The turning shoulder of a desktop robot carries the upper arm between two cheeks and houses its drive. Datum: waist axis, bench top; x forward, y left.

- Waist hub below, at z 141.5: 80 mm flange, 39.9 × 3.5 pilot, six M4 on a 68 circle, 32 bore for leads.
- Base rim: 164.6 bore, up to z 146.
- Shoulder axis: x −9, z 289.5. Arm 64 wide, swinging ±100°; its elbow stays outside radius 48. Bearings 35 × 47 × 7 lie at y ±34 to ±41.
- Motor: 42.3 square, 100 long, axis x −21, z 189.2, face y −36; plate screws M4 at (5.5, 200.2), (−47.5, 200.2), (1.5, 173.7), (−48, 174.7). It needs air.
- Belt: 15 wide, centred at y −49.3.
- Lead clamp: M4 at x −47, −17, 13, z 242.5, y 39.5; it squeezes a 15 mm grommet, 6 long, round the leads at x −2, y 47.
- Waist stop: 8 mm pin, radius 48.
- Homing: 4 mm switch through the left cheek at x −35.2, z 271.1, facing the arm; 3 × 2 mm magnet strip let into the underside at radius 56, from 92° to 270° anticlockwise from x, seen from above.
- Loads: 18 N m; 654 N on the right bearing.
- Indoors; 100 yearly.

With rooms for motor, belt and leads inside one shell, this shape suits filament printing. I print it in ASA, upright on its floor, with solid walls because the cheeks' loads cross the layers. Supports come out through the side openings, which let-in covers close.

The cheeks stand 66 mm apart, 1 mm clear of the arm on each side. Their round heads have a 41 mm radius, inside the elbow's sweep. Both bearing seats are bored after printing, to 46.91 mm for a 47 mm ring. At 654 N the right one carries 654 / (47 × 7) = 2 MPa.

The motor hangs on an 11.5 mm bulkhead, thick enough for 9.5 mm insert holes. Louvres at the back of the skirt and behind the throat's hump let air past it.

At the hub the floor is 9 mm thick. Eight ribs lead the tilting moment from the skirt to it, where the most loaded screw sees 18,000 × 2 / (6 × 34) = 176 N.

The part in CadQuery (millimetres):

```python
"""Shoulder fork."""

import math
import cadquery as cq

SHOULDER_X, SHOULDER_Z = -9, 289.5
RIGHT, LEFT = -1, 1
BASE_R = 84
FORK_Z, FORK_GAP = 141.5, 33  # underside; half the gap between the cheeks
FORK_FLANK = [(81.5, 205), (80.3, 229), (77.7, 258), (74.2, 288), (67.5, 334)]  # radius, height
HEAD_R = 41  # radius of the cheeks' round heads
FORK_FRONT = [(29.5, 264), (29.5, 244), (34, 223), (41, 205.5), (50.5, 191), (64.5, 177), (84, 164.5)]
FORK_BACK = [(-50.6, 264), (-55.5, 241), (-66.5, 216), (-84, 184)]
THROAT = [(-95, 180), (-60, 214), (-17, 226), (20, 218), (38, 205.5), (53, 192.5), (70, 182), (95, 174)]
THROAT_FILLET, CHEEK_BLEND = 8, 1.5
ARM_W = 32


def polar(r, angle, centre=(0, 0)):
    return centre[0] + r * math.cos(math.radians(angle)), centre[1] + r * math.sin(math.radians(angle))


def circle_of(d, count, first=0, centre=(0, 0)):
    """A bolt circle."""
    return [polar(d / 2, first + 360 * k / count, centre) for k in range(count)]


def lapped(pitch, small, large, centres):
    """Length of a belt round two pulleys, from their teeth and their distance."""
    r1, r2 = small * pitch / math.tau, large * pitch / math.tau
    a = math.asin((r2 - r1) / centres)
    return 2 * centres * math.cos(a) + r1 * (math.pi - 2 * a) + r2 * (math.pi + 2 * a)


class Belt:
    """An endless belt with GT teeth, and the teeth of its two pulleys."""

    def __init__(self, pitch, width, teeth, small, large):
        self.pitch, self.width, self.teeth, self.small, self.large = pitch, width, teeth, small, large

    @property
    def centres(self):
        c = self.pitch * self.teeth / 3
        for _ in range(30):
            c += (self.pitch * self.teeth - lapped(self.pitch, self.small, self.large, c)) / 2
        return c


B6807 = (35, 47, 7)  # bore, outer diameter, width
NEMA17_48 = (42.3, 4.5)  # NEMA frame: side, corner
SHOULDER_HEAD_D = 42  # planetary gearhead
SOCKET = (5, 12, 8)  # a motor's plug socket: height, width, length
SENSOR_D = 4
MAGNET_T = 2
STRIP_W = 3  # magnet strip: it covers an axis's travel on the plus side of home, to beyond its mechanical end, so the switch tells which way home lies, and the strip's end marks it
GT = {3: (0.381, 0.89), 5: (0.572, 1.31)}  # pitch: the belt's land inside and its back outside the pitch line
SHOULDER_BELT = Belt(5, 15, 70, 18, 40)
CLEAR = {2.5: 2.9, 3: 3.4, 4: 4.5}  # clearance holes
PLAY = 0.1
SQUEEZE = 0.002
WALL, SEAM = 3, 0.4  # printed walls; gap round a let-in cover
COVER_FLOOR = 2.3
HUB_FLANGE = 80
HUB_PILOT = 40
HUB_SCREWS = circle_of(68, 6)
STOP_R, WAIST_HOME = 48, (56, 92, 178)  # home: radius, first angle, span
STOP_D, STOP_L, STOP_OUT = 8, 24, 5  # dowel of the waist stop; it meets a screw head in the base at 171 degrees
BEARING_AT = 2
TEETH_AT = 9.5
TEETH_W = 15.5
SEAT_BOSS = 56
GROMMET_L = 6
SHOULDER_PLATE_HOLES = [(26.5, 11), (-26.5, 11), (22.5, -15.5), (-27, -14.5)]
SHOULDER_PLATE = [(-33, -20.5), (27.5, -20.5), (27.5, -4), (31.5, 4), (31.5, 20.5), (-33, 20.5)]
SHOULDER = (SHOULDER_X, SHOULDER_Z)
SHOULDER_MOTOR = (-21, SHOULDER_Z - math.sqrt(SHOULDER_BELT.centres ** 2 - (SHOULDER_X + 21) ** 2))
SHOULDER_PLATE_SCREWS = [(SHOULDER_MOTOR[0] + x, SHOULDER_MOTOR[1] + z) for x, z in SHOULDER_PLATE_HOLES]
BELT_ROOM, BELT_SKIN = 1.8, 1.4  # left round the shoulder belt; least wall over it
LOUVRE_W, FORK_LOUVRES = 3, [side * y for side in (RIGHT, LEFT) for y in (6, 12, 18)]
FORK_COVER_T, FORK_COVER_Z, FORK_COVER_R = 2.2, 168.5, 33.6
FORK_COVER_FRONT = [(38, 191), (28, 203), (20.6, 221), (16.8, 241), (17.8, 261.5)]
FORK_COVER_TOE = (41.5, 8)  # x and radius of its round front corner
FORK_COVER_BACK = [(-44.3, 265), (-50.3, 243), (-58.5, 220), (-63, 195)]
FORK_LAND = [(54, 171), (49.8, 175), (49.8, 195), (52.8, 212), (59, 220)]  # y, z: it takes the knife edges off the back of each cover's opening
FORK_COVER_SCREWS = [((-2, 243.5), 75.5), ((-31.5, 243.5), 68), ((11, 178.7), 77)]  # place; y of the seat under the head
NUT_TRAPS = [(x, 242.5) for x in (-47, -17, 13)]
BRIDGE_Y = 39.5
BRIDGE_WAY = (-2, 47)
BRIDGE_SEAT = 14.4
SADDLE_H = 4
EYE, EYE_SLOT, EYE_BEARING, EYE_R = (12, 5, 4.5), (4, 1.5), 45, 40  # on a floor rib, for the tie of the shoulder's own leads
SHOULDER_HOME = (32, 215, 130)
SHOULDER_SWITCH = polar(SHOULDER_HOME[0], SHOULDER_HOME[1], SHOULDER)
FLOOR_RIBS, RIB_T, RIB_H = 8, 3, 21
ZERO_MARK_Z, CHEEK_SEAM_AT = 156, (42, 238.5)


def plane(axis, a, b):
    """The workplane square to an axis from which an extrusion fills a to b: its coordinates are (y, z), (x, z) or (x, y)."""
    name, origin = {"x": ("YZ", (min(a, b), 0, 0)), "y": ("XZ", (0, max(a, b), 0)), "z": ("XY", (0, 0, min(a, b)))}[axis]
    return cq.Workplane(name, origin=origin)


def pad(points, axis, a, b):
    """Extrudes an outline along an axis, from a to b."""
    return plane(axis, a, b).polyline(points).close().extrude(abs(b - a))


def rounds(spots, d, axis, a, b):
    """Cylinders along an axis, for bosses and holes."""
    return plane(axis, a, b).pushPoints(spots).circle(d / 2).extrude(abs(b - a))


def slots(spots, length, d, angle, axis, a, b):
    return plane(axis, a, b).pushPoints(spots).slot2D(length, d, angle).extrude(abs(b - a))


def block(x, y, z):
    """A box between two values on each axis."""
    return cq.Workplane("XY", origin=(sum(x) / 2, sum(y) / 2, sum(z) / 2)).box(abs(x[1] - x[0]), abs(y[1] - y[0]), abs(z[1] - z[0]))


def turned(profile, axis="z", at=(0, 0)):
    """Revolves a profile of (diameter, place along the axis) about an axis through the point at."""
    name, origin = {"y": ("XY", (at[0], 0, at[1])), "z": ("XZ", (at[0], at[1], 0))}[axis]
    return cq.Workplane(name, origin=origin).polyline([(d / 2, s) for d, s in profile]).close().revolve(360, (0, 0, 0), (0, 1, 0))


def inward(points, wall):
    """Points of a curve, moved to its left by wall."""
    moved = []
    for k, (x, y) in enumerate(points):
        (x0, y0), (x1, y1) = points[max(k - 1, 0)], points[min(k + 1, len(points) - 1)]
        run = math.hypot(x1 - x0, y1 - y0)
        moved.append((x - wall * (y1 - y0) / run, y + wall * (x1 - x0) / run))
    return moved


def heading(angle):
    """The way an outline runs where it passes anticlockwise through that angle of a round."""
    return polar(1, angle + 90)


def fork_drum(wall=0):
    """The round body that the fork and its covers are cut from."""
    flank = [(r - wall, z) for r, z in FORK_FLANK]
    return (
        cq.Workplane("XZ")
        .moveTo(0, FORK_Z + wall)
        .lineTo(flank[0][0], FORK_Z + wall)
        .lineTo(*flank[0])
        .spline(flank[1:], tangents=[(0, 1), (-0.17, 1)], includeCurrent=True)
        .lineTo(0, flank[-1][1])
        .close()
        .revolve(360, (0, 0, 0), (0, 1, 0))
        .rotate((0, 0, 0), (0, 0, 1), 180)
    )


def fork_skin(wall=0):
    r = HEAD_R - wall
    front, back = inward(FORK_FRONT[::-1], wall), inward(FORK_BACK, wall)
    side = (
        plane("y", -100, 100)
        .moveTo(*front[0])
        .spline([*front[1:], polar(r, -6, SHOULDER)], tangents=[(-1, 0.55), heading(-6)], includeCurrent=True)
        .threePointArc(polar(r, 86, SHOULDER), polar(r, 178, SHOULDER))
        .spline(back, tangents=[heading(178), (-0.55, -1)], includeCurrent=True)
        .lineTo(back[-1][0], FORK_Z - 1)
        .lineTo(front[0][0], FORK_Z - 1)
        .close()
        .extrude(200)
    )
    floor = inward(THROAT[::-1], wall)
    throat = (
        plane("y", -FORK_GAP - wall, FORK_GAP + wall)
        .moveTo(*floor[0])
        .spline(floor[1:], includeCurrent=True)
        .lineTo(floor[-1][0], 400)
        .lineTo(floor[0][0], 400)
        .close()
        .extrude(2 * (FORK_GAP + wall))
        .edges("%BSPLINE")
        .fillet(THROAT_FILLET + wall)
    )

    def on_flank(e):
        middle = e.positionAt(0.5)
        return e.geomType() == "BSPLINE" and middle.z > FORK_FRONT[-1][1] and abs(middle.y) > 1

    def on_cheek(e):
        spots = [e.positionAt(t) for t in (0, 0.5, 1)]
        return all(abs(abs(p.y) - FORK_GAP) < 0.01 for p in spots) and max(p.z for p in spots) > SHOULDER_Z - 10

    body = fork_drum(wall and wall + 1).intersect(side)
    if wall:
        return body.cut(throat)
    body = body.edges().filter(on_flank).fillet(1.5)
    return body.cut(throat).edges().filter(on_cheek).fillet(CHEEK_BLEND)


def insert_holes(spots, d, axis, face, way, depth):
    """For heat-set inserts, in a face that looks that way."""
    return rounds(spots, d + 1, axis, face, face - way * depth)


def bearing_seat(bearing, axis, mouth, floor, end, at=(0, 0)):
    """A bored seat from its mouth, with a lead-in, to its floor; the lip behind it clears the inner ring."""
    bore, od, _ = bearing
    way, d, lip = math.copysign(0.6, floor - mouth), round(od * (1 - SQUEEZE), 2), od - 0.3 * (od - bore)
    return turned([(0, mouth), (od + 0.8, mouth), (d, mouth + way), (d, floor), (lip, floor), (lip, end), (0, end)], axis, at)


def sector(arc, a, b, width=STRIP_W + 2 * PLAY, beyond=0):
    """A band along an arc, and so many degrees beyond its ends, from height a to b."""
    r, first, span = arc
    first, last = first - beyond, first + span + beyond
    middle, r1, r2 = (first + last) / 2, r - width / 2, r + width / 2
    return (
        plane("z", a, b)
        .moveTo(*polar(r1, first))
        .lineTo(*polar(r2, first))
        .threePointArc(polar(r2, middle), polar(r2, last))
        .lineTo(*polar(r1, last))
        .threePointArc(polar(r1, middle), polar(r1, first))
        .close()
        .extrude(abs(b - a))
    )


def rim_d(pitch, teeth):
    return pitch * teeth / math.pi - 2 * GT[pitch][0]


def fork_cover(wall, a, b):
    """The outline of the fork's covers, less a wall, extruded from y = a to b."""
    r, (toe_x, toe_r) = FORK_COVER_R - wall, FORK_COVER_TOE
    toe, low = (toe_x, FORK_COVER_Z + toe_r), FORK_COVER_Z + wall
    front, back = inward(FORK_COVER_FRONT, wall), inward(FORK_COVER_BACK, wall)
    heel = (FORK_COVER_BACK[-1][0] + toe_r, toe[1])
    corner = toe_r - wall
    return (
        plane("y", a, b)
        .moveTo(heel[0], low)
        .lineTo(toe_x, low)
        .threePointArc(polar(corner, -21, toe), polar(corner, 48, toe))
        .spline([*front, polar(r, -16, SHOULDER)], tangents=[heading(48), heading(-16)], includeCurrent=True)
        .threePointArc(polar(r, 80, SHOULDER), polar(r, 176, SHOULDER))
        .spline([*back, polar(corner, 180, heel)], tangents=[heading(176), heading(180)], includeCurrent=True)
        .threePointArc(polar(corner, 225, heel), (heel[0], low))
        .close()
        .extrude(abs(b - a))
    )


def motor_passage(motor, at, a, b):
    """What a motor and its socket pass through on their way in."""
    side, corner = motor
    x, z = at[0], at[1] + 0.8
    w, h = (side + 1) / 2, (side + 2.6) / 2
    plug_x, plug_w, plug_h = x + (side + SOCKET[0]) / 2, (SOCKET[0] + 1) / 2, (SOCKET[1] + 2.6) / 2
    frame = block((x - w, x + w), (a, b), (z - h, z + h)).edges("|Y").chamfer(corner)
    return frame.union(block((plug_x - plug_w, plug_x + plug_w), (a, b), (z - plug_h, z + plug_h)))


BELT_ROOM_D = rim_d(SHOULDER_BELT.pitch, SHOULDER_BELT.large) + 2 * (sum(GT[SHOULDER_BELT.pitch]) + BELT_ROOM)


def belt_room():
    """What the fork and its right cover leave free round the shoulder belt"""
    room = rounds([SHOULDER], BELT_ROOM_D, "y", -ARM_W - TEETH_AT, -ARM_W - TEETH_AT - TEETH_W - BELT_ROOM)
    return room.intersect(fork_drum(BELT_SKIN))


BRIDGE_Z = NUT_TRAPS[0][1]

inner, head, haunch = FORK_GAP + WALL, ARM_W + BEARING_AT + B6807[2], THROAT_FILLET + 0.5 - FORK_GAP
rebate = fork_cover(-SEAM, -90, 90).cut(fork_drum(FORK_COVER_T + 0.2))

# carries the motor
bulkhead = pad([(-inner, FORK_Z + 3), (6 - inner, FORK_Z + 3), (6 - inner, 162.5), (haunch, 169), (haunch, 236), (-inner, 236)], "x", -58, 16)
bulkhead = bulkhead.union(pad([(-BASE_R, 182), (-58, 195), (-58, 236), (-BASE_R, 236)], "y", -inner, haunch))  # it runs out into the back of the hump
bulkhead = bulkhead.intersect(fork_skin(1.5))

# they lead the arm's moment from the skirt to the hub
ribs = (
    plane("z", FORK_Z + 3, FORK_Z + RIB_H)
    .polarArray(HUB_PILOT / 2 + RIB_T + BASE_R / 2, 0, 360, FLOOR_RIBS)
    .rect(BASE_R, RIB_T)
    .extrude(RIB_H - 3)
    .intersect(rounds([(0, 0)], 2 * (FORK_FLANK[0][0] - 2), "z", FORK_Z + 3, FORK_Z + RIB_H))
)
ribs = ribs.union(rounds([(STOP_R, 0)], 2 * STOP_D, "z", FORK_Z + 3, FORK_Z + RIB_H))
ribs = ribs.union(sector(WAIST_HOME, FORK_Z + 2, FORK_Z + WALL + 1.5, STRIP_W + 4, 2))
eye = (
    cq.Workplane("XY")
    .box(*EYE, centered=(True, True, False))
    .cut(cq.Workplane("XY").box(EYE_SLOT[0], EYE[1], EYE_SLOT[1], centered=(True, True, False)))
    .translate((EYE_R, 0, FORK_Z + RIB_H))
    .rotate((0, 0, 0), (0, 0, 1), EYE_BEARING)
)
ribs = ribs.union(eye)

# of the grommet round the leads
x, half = BRIDGE_WAY[0], BRIDGE_SEAT / 2 - 2 * PLAY
saddle = block((x - half, x + half), (BRIDGE_Y - 1, BRIDGE_Y + SADDLE_H), (BRIDGE_Z - GROMMET_L / 2 + PLAY, BRIDGE_Z + GROMMET_L / 2 - PLAY))
saddle = saddle.cut(rounds([BRIDGE_WAY], BRIDGE_SEAT, "z", BRIDGE_Z - GROMMET_L, BRIDGE_Z + GROMMET_L))

fork = fork_skin().cut(fork_skin(WALL)).cut(rebate)
for side in (RIGHT, LEFT):
    fork = fork.cut(fork_cover(2.2, side * 44, side * 90))
    fork = fork.cut(rounds([SHOULDER], 2 * FORK_COVER_R - 1, "y", side * 44, side * 90))
    fork = fork.cut(pad([(side * y, z) for y, z in FORK_LAND], "x", -BASE_R, FORK_COVER_BACK[-1][0] + FORK_COVER_TOE[1]))
plate_room = (
    pad(SHOULDER_PLATE, "y", -44, -90)
    .edges("|Y")
    .fillet(3)
    .faces(">Y")
    .wires()
    .toPending()
    .offset2D(0.3)
    .extrude(46, combine=False)
    .translate((SHOULDER_MOTOR[0], 0, SHOULDER_MOTOR[1]))
)
fork = fork.cut(plate_room).cut(belt_room())

# at the back of the head it gives way to the belt
ledge = (
    rounds([SHOULDER], BELT_ROOM_D, "y", -44, -90)
    .intersect(block((SHOULDER_X - BELT_ROOM_D, SHOULDER_X), (-90, -44), (SHOULDER_Z + 26 - BELT_ROOM_D, SHOULDER_Z + 26)))
    .intersect(fork_cover(-SEAM, -44, -90))
)
fork = fork.cut(ledge)
fork = fork.cut(slots([(y, 163) for y in FORK_LOUVRES], 26, LOUVRE_W, 90, "x", -90, -70))  # air for the motor, in at the back of the skirt and out behind the hump
fork = fork.cut(slots([(-52, y) for y in FORK_LOUVRES], 28, LOUVRE_W, 0, "z", 200, 230))
fork = fork.cut(motor_passage(NEMA17_48, SHOULDER_MOTOR, 44, 90))
fork = fork.cut(block((NUT_TRAPS[0][0] - 4.2, NUT_TRAPS[2][0] + 4.1), (BRIDGE_Y, 90), (BRIDGE_Z - 5.5, BRIDGE_Z + 5.5)))
fork = fork.union(bulkhead)
fork = fork.cut(slots([SHOULDER_MOTOR], SHOULDER_HEAD_D + 1.6 + 2, SHOULDER_HEAD_D + 1.6, 90, "y", -inner, haunch))
fork = fork.cut(insert_holes(SHOULDER_PLATE_SCREWS, 4, "y", -inner, -1, 9.5))

for side in (RIGHT, LEFT):
    fork = fork.union(rounds([SHOULDER], 2 * HEAD_R - 4, "y", side * (inner - 1), side * (head - 1)))
    fork = fork.union(rounds([SHOULDER], SEAT_BOSS, "y", side * inner, side * head))
    fork = fork.cut(bearing_seat(B6807, "y", side * head, side * (ARM_W + BEARING_AT), side * FORK_GAP, SHOULDER))
    (x, z), y = FORK_COVER_SCREWS[2]
    seat = side * (y - COVER_FLOOR)
    fork = fork.union(rounds([(x, z)], 8, "y", side * 66, seat))
    fork = fork.union(pad([(side * 66, z), (seat, z), (seat, 164.5), (side * 78, 164.5), (side * 78, 150), (side * 66, 168)], "x", x - 4, x + 4))
    fork = fork.cut(insert_holes([(x, z)], 3, "y", seat, side, 6))

for (x, z), y in FORK_COVER_SCREWS[:2]:  # posts inside the belt's loop
    fork = fork.union(rounds([(x, z)], 7, "y", 1 - inner, COVER_FLOOR - y))
    fork = fork.cut(insert_holes([(x, z)], 3, "y", COVER_FLOOR - y, -1, 4.5))
(x, z), _ = FORK_COVER_SCREWS[1]  # the rear one steps aside for the belt's teeth
edge = -ARM_W - TEETH_AT - TEETH_W
fork = fork.union(rounds([(x + BELT_ROOM, z)], 7, "y", 1 - inner, edge - 3))
fork = fork.cut(pad([(x - 4, -inner), (x - 3.5 + BELT_ROOM, -inner - 2), (x - 3.5 + BELT_ROOM, edge - 1), (x - 4, edge - 3)], "z", z - 4, z + 4))

fork = fork.union(block((NUT_TRAPS[0][0] - 5.5, NUT_TRAPS[2][0] + 14.5), (inner - 1, BRIDGE_Y), (BRIDGE_Z - 6, BRIDGE_Z + 6)))
fork = fork.union(saddle)
for spot in NUT_TRAPS:
    fork = fork.cut(pad(circle_of(2 * 3.6 / math.cos(math.radians(30)), 6, 30, spot), "y", FORK_GAP, FORK_GAP + 4))
fork = fork.cut(rounds(NUT_TRAPS, CLEAR[4], "y", FORK_GAP, BRIDGE_Y))
fork = fork.cut(rounds([SHOULDER_SWITCH], SENSOR_D + PLAY, "y", FORK_GAP, head))

fork = fork.union(rounds([(0, 0)], HUB_FLANGE, "z", FORK_Z + 3, FORK_Z + 9))  # seat of the waist hub
fork = fork.union(ribs)
fork = fork.cut(turned([(0, FORK_Z), (HUB_PILOT + 1.2, FORK_Z), (HUB_PILOT + 0.2, FORK_Z + 0.5), (HUB_PILOT + 0.2, FORK_Z + 9), (0, FORK_Z + 9)]))
fork = fork.cut(insert_holes(HUB_SCREWS, 4, "z", FORK_Z, -1, 8))
fork = fork.cut(rounds([(STOP_R, 0)], STOP_D + PLAY, "z", FORK_Z, FORK_Z + STOP_L - STOP_OUT))
fork = fork.cut(sector(WAIST_HOME, FORK_Z, FORK_Z + MAGNET_T))
for y, w, h in ((-1, 1.4, 9), (-8.5, 4, 1.4), (7, 5, 1.4), (7, 1.4, 6)):  # zero mark of the waist, between its minus and plus
    fork = fork.cut(block((FORK_FLANK[0][0] - 1.2, 90), (y - w / 2, y + w / 2), (ZERO_MARK_Z - h / 2, ZERO_MARK_Z + h / 2)))
y, z = CHEEK_SEAM_AT  # parting mark on the left cheek
fork = fork.cut(pad([(y, z), (80, z), (80, z + 0.8), (y + 0.8, z + 0.8), (y + 0.8, z + 15), (y, z + 15)], "x", 28.6, 34))

result = fork
```
